Users of a bench-top vacuum chamber let air back in through a quarter-turn valve, which they turn with bare fingers against up to 3 N·m and must see to be open or shut. Measured up from the pipe's axis, the 8.95 mm stem has two flats 5.45 mm apart from 29 to 33.6 mm, parallel to the pipe when open, then an M5 thread for a 10 mm washer and 8 mm locknut; below stand a 12 mm hexagon to 28.5 mm, an 18 mm neck to 24.5 mm and, on both sides of the neck square to the pipe, 5 mm wide stops 21 mm high that reach 13 mm out and must limit the turn to 90°. The body beneath is 15 mm high, an upright fitting stands 39 mm from the stem's axis, and the 200 made each year work indoors among resin drips.

Two wings spanning 58 mm give the fingers their lever: pressed 21 mm from the axis, each takes 3000 / 42 = 71 N. At 4.5 mm thick their roots bend at about 18 MPa. They lie along the pipe when the valve is open, and swing 10 mm clear of the fitting.

Wings, hub and stop lug are investment cast in one piece of A356, as 200 a year would not repay a die-casting die. The lug fills about 65° of the 155° between the stops, which leaves 90° of travel. It hangs to 16.5 mm, overlapping them by 4.5 mm in height. The 20 mm bore clears the neck by 1 mm all round.

The flatted hole is milled 5.5 mm wide and masked, because 0.06 mm of powder coat on each face would use up its 0.05 mm clearance. A 2 mm cutter leaves its corners at R1, as R1.3 would leave the stem's sharp edges less than 0.001 mm, and the handle might jam on the way down. At 3 N·m the hole's flats bear 3000 / (2 × 4.6 × 3.55² / 3) = 78 MPa at their ends, high for untreated cast aluminium. Slack will show there first, so the castings are heat treated to T6 before the hole is milled, which about doubles their yield strength.

The model, in build123d:

```python
"""Handle, cast in A356 and heat treated to T6."""

from build123d import *

BLEND = 1
STOP_W = 5
STEM_D = 9
FLATS_AF = 5.5
FLATS_Z = 29
HUB_D, HUB_Z, HUB_TOP, SKIRT_D, LUG_Z, CUP_D, CUP_Z, KEY_R = 26, 25, 35.5, 20, 16.5, 18, 34, 1  # the key's corners clear the stem's sharp edges
KEY_L = STEM_D + 0.2
WING_T, WING = 4.5, [(11, 26), (29, 25), (29, 42), (18, 42), (11, 33)]
ON_BASE = (Align.CENTER, Align.CENTER, Align.MIN)


def half_section(points, plane=Plane.XZ):
    """The sketch of a wing's outline, from (distance from the stem's axis, height) corners."""
    with BuildSketch(plane) as sketch:
        with BuildLine():
            Polyline(*points, close=True)
        make_face()
    return sketch.sketch


with BuildPart() as handle:
    extrude(half_section(WING), amount=WING_T / 2, both=True)
    fillet(handle.edges().filter_by(Axis.Y).filter_by_position(Axis.X, HUB_D / 2, HUB_D * 2), 2.5)
    fillet(handle.faces().filter_by(Axis.Y).edges(), 1)
    mirror(about=Plane.YZ)
    with BuildPart() as hub:
        with Locations((0, 0, HUB_Z)):
            Cylinder(HUB_D / 2, HUB_TOP - HUB_Z, align=ON_BASE)
        fillet(hub.edges().sort_by(Axis.Z)[-1], 1.5)
    with BuildSketch(Plane.XY.offset(LUG_Z)):  # stop lug
        Circle(HUB_D / 2)
        with Locations((-STOP_W / 2, -STOP_W / 2)):
            Rectangle(HUB_D, HUB_D, align=Align.MAX, mode=Mode.INTERSECT)
    extrude(amount=HUB_Z - LUG_Z)
    Cylinder(SKIRT_D / 2, FLATS_Z, align=ON_BASE, mode=Mode.SUBTRACT)
    fillet(handle.edges(Select.LAST).group_by(Axis.Z)[-1], BLEND)
    with Locations((0, 0, HUB_TOP)):
        Hole(CUP_D / 2, HUB_TOP - CUP_Z)
    fillet(handle.edges(Select.LAST).group_by(Axis.Z)[0], BLEND)
    with BuildSketch():
        RectangleRounded(KEY_L, FLATS_AF, KEY_R)
    extrude(amount=HUB_TOP, mode=Mode.SUBTRACT)

result = handle.part
```
